- Holds the motor that swings a robot's right thumb across the palm, and keeps the pin for the thumb's rear support.
- Datum: z = 0 on the palm plate; the motor's output axis lies along y at x = 0, z = 6.
- Motor gear head: 12 × 12 mm section, x = −12.5 to 5.5, y = ±6. The shaft leaves at +y.
- Palm plate: 3 mm thick, with two countersunk M2 holes at x = −9.5, y = ±8.4.
- The thumb turns 90° about the axis. Up to z = 14.7 it stays in front of x = −6.5; above that, its base reaches back to x = −11.7 at the end of the turn, where it stands square to the palm. Its support cheek, 2 mm thick and 4.5 mm in radius, lies from y = −8.1 to −6.1.
- Pin: Ø3 × 5, on the axis, into that cheek; 133 N across it at worst.
- Indoor use, two per year.

The gear head is a plain block, so a saddle grips it. The legs stop 0.3 mm short of the palm plate. The two M2 screws therefore pull the 2.5 mm roof down on the motor before the legs can touch.

The saddle is only 6 mm long and stays behind x = −6.5, and its roof ends at z = 14.5, 0.2 mm clear of the thumb's base at 90°. This leaves the thumb free to turn. On the −y side one ear, 3.1 mm thick, reaches forward past the support cheek to the axis. Its inner face is at y = −8.2, 0.1 mm clear of the cheek. At 90° the cheek would pass a sharp top edge on the 2.1 mm fillet between ear and saddle with 0.02 mm to spare, less than milling holds. A 0.3 mm chamfer on that edge, which runs on along the ear and the roof, leaves over 0.2 mm. The pin is pressed into a hole 0.02 mm under size.

The part is milled from 6061-T6, so motor seat and pin hole stay in line. The ear is 12 mm high at its root. There 133 N × 6.5 mm on 74 mm³ makes 12 MPa when the force points along z. The pin's overhang then twists the ear as well: 133 N × 2.6 mm on 33 mm³ is 10 MPa of shear. When the force points along x, the pin's overhang bends the ear the thin way: 133 N × 2.6 mm on 19 mm³ is 18 MPa, still low.

CAD program (CadQuery, mm):

```python
"""Opposition clamp R."""

import cadquery as cq

DOWEL_GRIP = 0.02  # the piece that keeps a dowel is reamed so much under size
GEARMOTOR_W = 12
CLAMP_BACK, CLAMP_FRONT, CLAMP_W, CLAMP_PITCH, CLAMP_T, CLAMP_GAP = -12.5, -6.5, 21.5, 16.8, 2.5, 0.3  # a saddle over its gear head
PLAY = 0.1
FAR_CHEEK_T, FAR_CHEEK_R, TRUNNION_L = 2, 4.5, 5  # behind its motor a link has a second cheek, of bronze, which turns on a pin in the motor's clamp
PITCH = {2: 0.4}


def tapped(body, points, m, z0, z1):
    """Blind threads from z0 to z1, with the core drilled three pitches further."""
    start = cq.Workplane("XY", origin=(0, 0, z0))
    return (
        body
        .copyWorkplane(start).pushPoints(points).circle(m / 2).cutBlind(z1 - z0)
        .copyWorkplane(start).pushPoints(points).circle((m - PITCH[m]) / 2).cutBlind(z1 - z0 + 3 * PITCH[m])
    )


FAR = 300
CLAMP_X = (CLAMP_BACK + CLAMP_FRONT) / 2
CLAMP_SCREWS = [(CLAMP_X, -CLAMP_PITCH / 2), (CLAMP_X, CLAMP_PITCH / 2)]
PIN_D = 3
WEB_R = 2.1
FINGER_PIN_SEAT = PIN_D - DOWEL_GRIP
EAR_FROM = GEARMOTOR_W / 2 + FAR_CHEEK_T + 2 * PLAY
EAR_TO = GEARMOTOR_W / 2 + TRUNNION_L + 3 * PLAY


def saddle(plan, top=GEARMOTOR_W + CLAMP_T):
    """Its legs stand clear of the plate, so that its screws squeeze the gear head."""
    gear_head = cq.Workplane("XY").box(2 * FAR, GEARMOTOR_W + PLAY, GEARMOTOR_W, centered=(True, True, False))
    body = plan.extrude(top - CLAMP_GAP).cut(gear_head)
    return tapped(body, CLAMP_SCREWS, 2, CLAMP_GAP, CLAMP_GAP + 6)


def ear_saddle():
    """A saddle with an ear behind the motor, which keeps the pin of a link's second cheek."""
    half, axis_z = CLAMP_W / 2, GEARMOTOR_W / 2
    plan = (
        cq.Workplane("XY", origin=(0, 0, CLAMP_GAP))
        .moveTo(CLAMP_BACK, -EAR_TO)
        .lineTo(FAR_CHEEK_R, -EAR_TO)
        .lineTo(FAR_CHEEK_R, -EAR_FROM)
        .lineTo(CLAMP_FRONT + WEB_R, -EAR_FROM)
        .tangentArcPoint((CLAMP_FRONT, -EAR_FROM + WEB_R), relative=False)
        .lineTo(CLAMP_FRONT, half)
        .lineTo(CLAMP_BACK, half)
        .close()
    )
    below_ear = (
        cq.Workplane("XY", origin=(CLAMP_FRONT, 0, 0))
        .box(FAR, 2 * FAR, axis_z - 3.5, centered=(False, True, False))
    )
    return (
        saddle(plan)
        .cut(below_ear)
        .copyWorkplane(cq.Workplane("XZ", origin=(0, -EAR_FROM, 0)))
        .moveTo(0, axis_z)
        .circle(FINGER_PIN_SEAT / 2)
        .cutBlind(EAR_TO - EAR_FROM)
    )


def make_opposition_clamp_r():
    return ear_saddle().faces(">Z").edges("%CIRCLE").chamfer(0.3)  # the fillet's top edge, and the straight ones that run on from it: the second cheek passes here


result = make_opposition_clamp_r()
```
